Job: an orange frame round the grey bumper of a small indoor robot, covering the bumper's top and side edges. Quantity: one.

Coordinates start on the floor at the robot's centre line, with x sideways, −y forward and z up. The border sits on the belly pan, whose surface is |x/a|^2.7 + |y/b|^3.9 = 1, with a = 143(1−s³)^(1/2.6), b = 144(1−s^3.6)^(1/2.6) and s = (187−z)/168.

The bumper covers x ±77 from z 42 to 96.5 and stands 2.2 to 2.5 mm off that surface. It must come off without disturbing the border. The pan ends at a seam at z 111.4, and the wheel wells begin at x ±105.

Expect scuffs from shoes and furniture at 0.3 m/s. The lower ends run out under the belly, where the surface slopes strongly.

The bumper has to come off alone, so the border is a separate piece, glued to the pan. For a single curved part, sintered PA12 needs no tool and takes the orange paint before assembly.

It is an upside-down U. Its outside reaches x ±86 and z 108.5, clear of the wheel wells and 2.9 mm below the seam. Inside, 0.5 mm of play is drawn round the bumper. That leaves legs 8.5 mm wide and a top bar 11.5 mm high.

This play lets the bumper slide in and out. Bumper and border are both sintered and can shrink 0.3% apart, which is 0.46 mm over 154 mm, and paint on the four side edges takes about 0.2 mm more. With only 0.2 mm a side, 0.4 mm in all, the bumper could jam by 0.3 mm. With 0.5 mm a side, at least 0.34 mm is left in all, and no edge needs rubbing down. Glue the border on with the bumper screwed in place as a gauge, its edges covered with thin tape against the glue and the gaps at its two sides alike.

The program adds 3.1 mm to the pan's half sizes, which puts the outer face 3.2 mm off the pan at the middle of the top bar and up to 3.7 mm on the legs. That is 1 to 1.2 mm above the bumper, so the bumper's edges are hidden from the side. The back follows the pan's surface with 0.05 mm for glue, which supports the thin section over its whole area.

At z 42 the sloping surface would cut the legs to a feather edge, so they end in an upright 1 mm land.

The model, in CadQuery:

```python
"""Bumper border."""

import math
import cadquery as cq


class Skin:
    """A rounded outer body. Fullness 2 is an ellipse, 6 is nearly square; "grow" is added to the half sizes and spans, so the stand-off is that much or a little more."""

    def __init__(self, half, waist, rise, drop, upper, lower, front, back, bottom, top, middle=0):
        self.half = half  # from the middle to the side, the front and the back, at the waist
        self.waist = waist  # height of the largest section
        self.rise = rise  # from the waist to where the curve would close, above and below
        self.drop = drop
        self.upper = upper  # fullness of side, front and back above the waist, and of the crown
        self.lower = lower
        self.front = front  # fullness of the plan, across and along
        self.back = back
        self.bottom = bottom  # the flat ends
        self.top = top
        self.middle = middle

    def radii(self, z, grow=0.0):
        span, (*powers, crown) = (self.rise, self.upper) if z > self.waist else (self.drop, self.lower)
        s = min(abs(z - self.waist) / (span + grow), 0.99999)
        return [(h + grow) * (1 - s**p) ** (1 / crown) for h, p in zip(self.half, powers)]

    def level(self, p, grow=0.0):
        """Under 1 inside the surface, over 1 outside."""
        side, front, back = self.radii(p.z, grow)
        depth, (across, along) = (back, self.back) if p.y > self.middle else (front, self.front)
        return abs(p.x / side) ** across + abs((p.y - self.middle) / depth) ** along

    def reach(self, start, way, grow=0.0):
        """Where a line from a point inside leaves the surface."""
        start, way, near, far = cq.Vector(start), cq.Vector(way).normalized(), 0, 300
        for _ in range(32):
            half = (near + far) / 2
            near, far = (half, far) if self.level(start + way * half, grow) < 1 else (near, half)
        return start + way * near

    def ring(self, z, grow=0.0, count=40):
        """The outline at one height."""
        side, front, back = self.radii(z, grow)
        turns = [2 * math.pi * (k + 6) / count for k in range(count)]
        ways = [(side * math.cos(t), (back if math.sin(t) > 0 else front) * math.sin(t), 0) for t in turns]
        points = [self.reach((0, self.middle, z), way, grow) for way in ways]
        return cq.Wire.assembleEdges([cq.Edge.makeSpline(points, periodic=True, parameters=list(range(count + 1)))])

    def solid(self, grow=0.0, rows=22):
        """Lofted through outlines that lie evenly along the profile."""
        low, high = self.bottom - grow, self.top + grow
        fine = [low + (high - low) * (1 - math.cos(math.pi * k / 600)) / 2 for k in range(601)]
        profile = [(z, self.radii(z, grow)[0]) for z in fine]
        run = [0]
        for a, b in zip(profile, profile[1:]):
            run.append(run[-1] + math.dist(a, b))
        heights = [low]
        for k in range(1, rows - 1):
            s = run[-1] * k / (rows - 1)
            i = sum(r <= s for r in run) - 1
            heights.append(fine[i] + (fine[i + 1] - fine[i]) * (s - run[i]) / (run[i + 1] - run[i]))
        heights.append(high)
        return cq.Solid.makeLoft([self.ring(z, grow) for z in heights])


GLUE = 0.05  # bond line under plates and trims
EDGE_LAND = 1  # where a plate runs out on a slope, it ends this thick
BODY = Skin(half=(143, 144, 158), waist=187, rise=209, drop=168, upper=(4, 2, 5.5, 3.5), lower=(3, 3.6, 6, 2.6),
            front=(2.7, 3.9), back=(4, 5), bottom=25, top=383)
BUMPER_HALF = 77
BUMPER_LOW = 42
BUMPER_HIGH = 96.5
BORDER_W = 9
BORDER_TOP = 108.5
BORDER_T = 3.1
BUMPER_PLAY = 0.5  # a side: bumper and border can shrink 0.46 apart, and paint takes 0.2 more


def cladding(part, skin, inner, outer):
    """Keeps the layer between two stand-offs from the skin."""
    return part.intersect(cq.Workplane(obj=skin.solid(outer))).cut(cq.Workplane(obj=skin.solid(inner)))


def blunt(part, skin, z):
    """Cuts a plate's feather edge back to an upright land, along the skin's outline at that height."""
    outline = skin.ring(z, GLUE).translate(cq.Vector(0, 0, -2 * EDGE_LAND))
    return part.cut(cq.Workplane(obj=outline).toPending().extrude(4 * EDGE_LAND))


base = cq.Workplane("XY", origin=(0, -200, BUMPER_LOW))
opening = base.box(2 * (BUMPER_HALF + BUMPER_PLAY), 160, BUMPER_HIGH + BUMPER_PLAY - BUMPER_LOW,
                   centered=(True, False, False), combine=False)
border = base.box(2 * (BUMPER_HALF + BORDER_W), 160, BORDER_TOP - BUMPER_LOW,
                  centered=(True, False, False), combine=False).cut(opening)
border = cladding(border, BODY, GLUE, BORDER_T)
border = blunt(border, BODY, BUMPER_LOW + EDGE_LAND)

result = border
```
